- An upright 30 mm steel tube carries a thruster in a test tank. This part is the removable half of the clamp that holds the tube; 20 a year.
- Datum: the tube's axis. The fixed half has a flat face 1 mm on its own side of that axis.
- On one side, 21 mm from the axis, the fixed half has a hinge lug 8 mm wide, with a hole for a 5 mm pin, 20 mm long. The lug's square end reaches 5 mm past the pin's centre. Beside the lug, the flat face drops to 5.5 mm from the axis.
- On the other side, 26 mm from the axis, it has an M6 thread. The screw is tightened to 4 N m.
- The fixed half is 22 mm wide along the tube.
- Load: the thruster bends the tube in the clamp with 33 N m, and twists it with 5 N m.
- It stands above the water and gets splashed. The tube must come out with only one screw undone.

One screw and a hinge let the tube out while the cap stays on its pin. The tube is only 6 mm from the pin's centre. Square lower inner corners, beside the hinge lug, would be 7.8 mm from it and catch on the tube after 7 degrees of swing, so I round them to a radius of 5.5 mm about the pin's centre. A short flat leads from the round to the bore. At 4 N m an M6 pulls about 3.3 kN. Over the hinge that becomes 3.3 × 47 / 21 = 7.4 kN on the tube, and 4.1 kN on the pin.

The pin's pull acts 21 mm to one side of the crown, where the ring is only 6 mm thick. That bending is the hardest load, so I mill the cap from 7075 and not from a softer alloy.

The cap is 22 mm wide, like its other half. A slot of 8.4 mm takes the hinge lug and leaves two cheeks of 6.8 mm. They are bored 4.98 mm, so the pin stays pressed in.

The screw's ear is 8 mm thick and stands 2 mm off the fixed half, so the screw always closes on the tube. A 3.2 mm fillet joins ear and ring, and ends just short of the screw's head.

CAD program (CadQuery, mm):

```python
"""Strut cap."""

import math
import cadquery as cq

CLEAR = {3: 3.4, 4: 4.5, 5: 5.5, 6: 6.6}
pin_grip = 0.02  # a pressed dowel's hole is reamed so much under
tube_d = 30
clamp_w, clamp_reach, clamp_bolt_x = 22, 33, 26
hinge_x = -21
hinge_r = 5
hinge_pin_d = 5
hinge_w = 8
hinge_slot = 7.3
hinge_turn_r = 5.5  # the inner corners are rounded about the pin, to swing clear of the tube
clamp_gap, clamp_ring_t, clamp_ear_t = 1, 6, 8


def polar(r, angle):
    return r * math.cos(math.radians(angle)), r * math.sin(math.radians(angle))


def on_ball(radius, s):
    return math.sqrt(radius**2 - s**2), s


clamp_ring_r = tube_d / 2 + clamp_ring_t
ear_top = clamp_gap + clamp_ear_t


def clamp_cap_blank():
    ring_r = clamp_ring_r
    nx, ny = polar(1, math.degrees(math.acos((ring_r - hinge_r) / hinge_x)))
    low = -math.degrees(math.asin(hinge_r / hinge_turn_r))
    high = -math.degrees(math.acos(hinge_turn_r / (-hinge_x - tube_d / 2)))  # from here a tangent flat leads to the bore
    turn = [(hinge_x + x, y) for x, y in (polar(hinge_turn_r, a) for a in (low, (low + high) / 2, high))]
    corner = on_ball(ring_r, ear_top)
    return (
        cq.Workplane("XY", origin=(0, 0, -clamp_w / 2))
        .moveTo(hinge_x, -hinge_r)
        .lineTo(*turn[0])
        .threePointArc(turn[1], turn[2])
        .lineTo(-tube_d / 2, 0)
        .threePointArc((0, tube_d / 2), on_ball(tube_d / 2, clamp_gap))
        .lineTo(clamp_reach, clamp_gap)
        .lineTo(clamp_reach, ear_top)
        .lineTo(*corner)
        .threePointArc((0, ring_r), (ring_r * nx, ring_r * ny))
        .lineTo(hinge_x + hinge_r * nx, hinge_r * ny)
        .threePointArc((hinge_x - hinge_r, 0), (hinge_x, -hinge_r))
        .close()
        .extrude(clamp_w)
        .edges(cq.selectors.NearestToPointSelector((*corner, 0)))
        .fillet(3.2)
    )


slot = (
    cq.Workplane("XY")
    .box(clamp_reach, clamp_reach, hinge_w + 0.4, centered=(False, False, True))
    .translate((-clamp_reach, hinge_slot - clamp_reach, 0))
)

cap = (
    clamp_cap_blank()
    .cut(slot)
    .copyWorkplane(cq.Workplane("XY", origin=(0, 0, clamp_w / 2)))
    .pushPoints([(hinge_x, 0)])
    .hole(hinge_pin_d - pin_grip, clamp_w)
    .copyWorkplane(cq.Workplane("ZX", origin=(0, ear_top, 0)))
    .pushPoints([(0, clamp_bolt_x)])
    .hole(CLEAR[6], clamp_ear_t)
)

result = cap
```
